Inside a tube of 21 mm bore, a 7.5 mm locking pin has to be pushed out through an 8 mm hole in the wall and held there. The pin's shoulder must rest 7.8 mm from the bore's axis, and its 4 mm tail is staked to this part; a press moves it 6.5 mm inward. Measured along the tube from the pin's axis, the bore is free for 22 mm towards the open end and 200 mm the other way. A wet thumb should need no more than 20 N, and the pin itself takes the weight. Soap and water get in, and 240,000 a year are wanted.

A folded strip needs no seat in the tube: it braces itself between the pin's side and the far wall. I use 301 spring steel, 0.8 mm thick, which resists soapy water and can be stamped and folded in one machine.

The strip is 14 mm wide, so its edges meet the bore at √(10.5² − 7²) = 7.8 mm from the axis. That is where the pin's shoulder belongs, and it stops the pin's outward travel.

The pin stands 50 mm from the fold, which spreads its 6.5 mm of travel over a long arm. The other arm slopes across at 13° to the far wall. That is its angle as fitted, which the program draws; the strip must be folded 6° wider, to 19°, or nothing would press the pin outward at rest. The fold's inner radius is 3.2 mm, four thicknesses. A 4.1 mm hole takes the tail, and the strip's ends are rounded. I estimate 11 N at release, to be tested.

CAD program (FreeCAD, mm):

```python
"""Button spring. As fitted. The button stands on z = 0 at the origin, and the V closes toward -x."""

import math

import FreeCAD as App
import Part
from FreeCAD import Vector

TUBE_D = 25
TUBE_WALL = 2
TAIL_HOLE = 4.1
SPRING_T, SPRING_W, SPRING_R, SPRING_END_R = 0.8, 14, 3.2, 4
SPRING_TAB = 12
SPRING_ARM = 50
SPRING_WEB = 1
SPRING_OPEN = 13
BORE = TUBE_D - 2 * TUBE_WALL
SPRING_SEAT = math.sqrt(BORE**2 - SPRING_W**2) / 2  # where the strip's edges meet the bore


def spring_back_arm():
    """Length of the straight that reaches across to the far wall."""
    r, slope = SPRING_R + SPRING_T, math.radians(SPRING_OPEN)
    return (2 * SPRING_SEAT - r - SPRING_WEB - r * math.cos(slope)) / math.sin(slope)


def back_arm_ends(r):
    """Start and tip of the back arm's face that leaves the second bend at radius r."""
    slope, length = math.radians(SPRING_OPEN), spring_back_arm()
    x = -SPRING_ARM - r * math.sin(slope)
    z = web_bottom - r * math.cos(slope)
    return point(x, z), point(x + length * math.cos(slope), z - length * math.sin(slope))


def point(x, z):
    """Point of the profile, on the strip's -y edge."""
    return Vector(x, -SPRING_W / 2, z)


def bend_point(r, z, angle):
    """Point at an angle on the bend of radius r centred at height z."""
    a = math.radians(angle)
    return point(-SPRING_ARM + r * math.cos(a), z + r * math.sin(a))


outer_r = SPRING_R + SPRING_T
web_top = -outer_r
web_bottom = web_top - SPRING_WEB
outer_start, outer_tip = back_arm_ends(outer_r)
inner_start, inner_tip = back_arm_ends(SPRING_R)

# halfway round each bend
first_mid = 135
second_mid = 180 + (90 - SPRING_OPEN) / 2

tab_top = point(SPRING_TAB, 0)
arm_top = point(-SPRING_ARM, 0)
outer_web_top = point(-SPRING_ARM - outer_r, web_top)
outer_web_bottom = point(-SPRING_ARM - outer_r, web_bottom)
inner_web_bottom = point(-SPRING_ARM - SPRING_R, web_bottom)
inner_web_top = point(-SPRING_ARM - SPRING_R, web_top)
arm_bottom = point(-SPRING_ARM, -SPRING_T)
tab_bottom = point(SPRING_TAB, -SPRING_T)

profile = [
    Part.LineSegment(tab_top, arm_top),
    Part.Arc(arm_top, bend_point(outer_r, web_top, first_mid), outer_web_top),
    Part.LineSegment(outer_web_top, outer_web_bottom),
    Part.Arc(outer_web_bottom, bend_point(outer_r, web_bottom, second_mid), outer_start),
    Part.LineSegment(outer_start, outer_tip),
    Part.LineSegment(outer_tip, inner_tip),
    Part.LineSegment(inner_tip, inner_start),
    Part.Arc(inner_start, bend_point(SPRING_R, web_bottom, second_mid), inner_web_bottom),
    Part.LineSegment(inner_web_bottom, inner_web_top),
    Part.Arc(inner_web_top, bend_point(SPRING_R, web_top, first_mid), arm_bottom),
    Part.LineSegment(arm_bottom, tab_bottom),
    Part.LineSegment(tab_bottom, tab_top),
]
wire = Part.Wire([curve.toShape() for curve in profile])
spring = Part.Face(wire).extrude(Vector(0, SPRING_W, 0))

end_corners = [
    e for e in spring.Edges
    if abs(e.Length - SPRING_T) < 0.01 and e.CenterOfMass.x > -SPRING_ARM / 2
]
spring = spring.makeFillet(SPRING_END_R, end_corners)
spring = spring.cut(Part.makeCylinder(TAIL_HOLE / 2, 4 * SPRING_T, Vector(0, 0, -2 * SPRING_T)))

result = spring
Part.show(result)
```
